- Closes a window in the moulded PC-ABS tail cover of a drone, from inside, against rain and dust.
- Datum: outer face of the cover's front wall, at its bottom rim; y inward, z up. Sizes in mm.
- The window runs through front wall and roof in one. It is 152 wide at the roof and 154 at the rim as far as y = 11, then narrows to 90 at y = 51.
- The cover's walls are 2.5 thick. Round the window the roof is bevelled from outside, over about 7.5, down to 0.6 at the edge. The roof's inner face is level, at z = 47.3.
- A foam strip 3.5 wide runs under the cover's rim and needs something to press on it across the opening.
- It stays in for good, and carries no load but wind and a hand's push.
- 500 a year.

The window turns a corner from wall to roof, so a flat patch won't close it. I make a cup with its open side down: its top lies against the roof's inner face, and its front stands behind the cover's wall. The outline follows the window and is 6 to 7 mm larger, which leaves a lap to bond all round.

At the foot of the front, a sill 2.5 mm thick and about 153 mm long fills the gap in the cover's rim. It carries on the rim's line, so the foam strip is pressed without a break.

It is PC-ABS like the cover, so one adhesive suits both and they expand alike. The walls are 2.5 mm with 1° of draft. With nothing undercut, it comes out of a plain two-part mould.

The model, in build123d:

```python
"""Tail blank. A cup that is bonded in behind the tail cover's window; its sill carries the gasket across the opening.

Drawn where it sits in the drone: y runs toward the tail from the drone's middle, z up from the floor. The brief's datum is at y = 239.24, z = 548.24.
"""

import math
from build123d import *

PLATE = 3.04
ARM_Z = 511  # arm axes and the middle of the frame, above the floor
BEAM_H = 64
FRAME_TOP, FRAME_LOW = ARM_Z + BEAM_H / 2, ARM_Z - BEAM_H / 2
COVER_WALL = 2.5
COVER_DRAFT = 1
TAIL_FROM = 238
GASKET = 2.2
TAIL_TOP = 598
RECESS_W = 152
RECESS_NOSE_W = 90
RECESS_L = 52
BLANK_LAP = 7


def sin(angle):
    return math.sin(math.radians(angle))


def tan(angle):
    return math.tan(math.radians(angle))


def mirrored(half):
    """An outline from its +x half."""
    return [*half, *[(-p[0], *p[1:]) for p in reversed(half)]]


def outline(corners):
    """A face through corners (x, y) or (x, y, radius), looking up."""
    points, runs = [Vector(c[0], c[1]) for c in corners], []
    for k, (p, corner) in enumerate(zip(points, corners)):
        a, b = (points[k - 1] - p).normalized(), (points[(k + 1) % len(points)] - p).normalized()
        r, half = corner[2] if len(corner) > 2 else 0, a.get_angle(b) / 2
        runs.append((p + a * (r / tan(half)), p + (a + b).normalized() * (r / sin(half) - r), p + b * (r / tan(half))) if r else (p,))
    edges = []
    for run, following in zip(runs, runs[1:] + runs[:1]):
        edges += [Edge.make_three_point_arc(*run)] if len(run) > 1 else []
        edges += [Edge.make_line(run[-1], following[0])] if (run[-1] - following[0]).length > 1e-6 else []
    face = Face(Wire(edges))
    return face if face.normal_at().Z > 0 else -face


def inset(corners, by):
    """The corners of an outline moved inward, with their radii."""
    points, moved = [Vector(c[0], c[1]) for c in corners], []
    sense = math.copysign(1, sum(a.cross(b).Z for a, b in zip(points, points[1:] + points[:1])))
    for k, (p, corner) in enumerate(zip(points, corners)):
        a, b = (p - points[k - 1]).normalized(), (points[(k + 1) % len(points)] - p).normalized()
        q = p + Vector(-(a + b).Y, (a + b).X) * (sense * by / (1 + a.dot(b)))
        r = corner[2] if len(corner) > 2 else 0
        moved.append((q.X, q.Y, r and max(r - by * math.copysign(1, a.cross(b).Z * sense), 0.3)))
    return moved


def rectangle(x0, x1, y0, y1, r=0):
    return [(x0, y0, r), (x1, y0, r), (x1, y1, r), (x0, y1, r)]


def prism(corners, z0, z1, draft=0, plane=Plane.XY):
    """An outline at z0 carried to z1, narrowing by the draft."""
    if not draft:
        return Solid.extrude(plane.offset(z0) * outline(corners), plane.z_dir * (z1 - z0))
    far = inset(corners, abs(z1 - z0) * tan(draft))
    return Solid.make_loft([plane.offset(z) * outline(c).outer_wire() for c, z in ((corners, z0), (far, z1))], ruled=True)


COVER_SEAT = FRAME_TOP + PLATE


def recess(grow=0):
    """Plan of the window in the tail cover, which the blank closes."""
    slope = (RECESS_W - RECESS_NOSE_W) / 2 / (RECESS_L - 12)
    return inset(mirrored([(RECESS_W / 2, TAIL_FROM - 30), (RECESS_W / 2, TAIL_FROM + 12, 8), (RECESS_W / 2 - slope * (RECESS_L - 12), TAIL_FROM + RECESS_L, 10)]), -grow)


BLANK_LOW, BLANK_TOP = COVER_SEAT + GASKET, TAIL_TOP - COVER_WALL
BLANK_FACE = TAIL_FROM + (BLANK_LOW - FRAME_LOW + 2) * tan(COVER_DRAFT)  # the cover's wall, at its rim


def blank_body(wall=0):
    plan = [(x, max(y, BLANK_FACE + COVER_WALL), r or 3) for x, y, r in recess(BLANK_LAP)]
    return prism(inset(plan, wall), BLANK_LOW - wall, BLANK_TOP - wall, COVER_DRAFT)


with BuildPart() as part:
    add(blank_body())
    add(prism(rectangle(-RECESS_W / 2 - 0.7, RECESS_W / 2 + 0.7, BLANK_FACE, BLANK_FACE + COVER_WALL + 1), BLANK_LOW, BLANK_LOW + COVER_WALL, COVER_DRAFT))
    add(blank_body(COVER_WALL), mode=Mode.SUBTRACT)

result = part.part
```
